A robot's column may turn slightly more than 180° each way, then must be stopped even if control has failed. A dog under the turning column throws this part over, and it comes to rest leaning on the fixed base.
- It swings on a 20 mm pin in a slot 28 mm wide, with a 1 mm shim on each side.
- It leans 23° to either side. The base backs it up as far as 72 mm from the pin, on faces 22 mm off its centreline.
- The dog's underside passes 125 mm above the pin, and the column's underside 175 mm above it. The dog strikes about 130 mm from the pin.
- A crash at full speed brings up to 4.5 kJ. The part may be spoiled by it, but must not break off.
- Dust and washing water reach it.
- 1,500 a year, plus spares.

I let the part bend to take up the crash, so I want a steel that yields early and stretches far. S355 does, where a hardened lever could snap.

It is a flat bar cut from 25 mm plate, 44 mm wide, with a round end about the pin. In a crash it folds over the base's edge. At this thickness S355 yields at 345 MPa, so its section yields fully at 25 x 44²/4 x 345 = 4.2 kN m, and with the dog 58 mm beyond the edge that is 72 kN. Hardening of the steel should raise it to about 100 kN. Whether it swallows the whole 4.5 kJ has to be shown by a crash test.

The tip is 163 mm from the pin. Upright it clears the column by 12 mm, and leaning it still stands well into the dog's path. The hole is drilled to 20.25 mm so that it swings freely, and powder coat keeps rust off.

CAD program (CadQuery, mm):

```python
"""Stop lever."""

import cadquery as cq

SHEET_CORNER = 5
LEVER_LENGTH = 163
LEVER_WIDTH = 44
LEVER_THICKNESS = 25
PIVOT_D = 20

half = LEVER_WIDTH / 2

result = (
    cq.Workplane("XY")
    .moveTo(half, 0)
    .lineTo(half, LEVER_LENGTH)
    .lineTo(-half, LEVER_LENGTH)
    .lineTo(-half, 0)
    .threePointArc((0, -half), (half, 0))
    .close()
    .extrude(LEVER_THICKNESS)
    .edges("|Z and >Y")
    .fillet(SHEET_CORNER)
    .faces(">Z")
    .workplane(origin=(0, 0, LEVER_THICKNESS))
    .hole(PIVOT_D + 0.25)
)
```
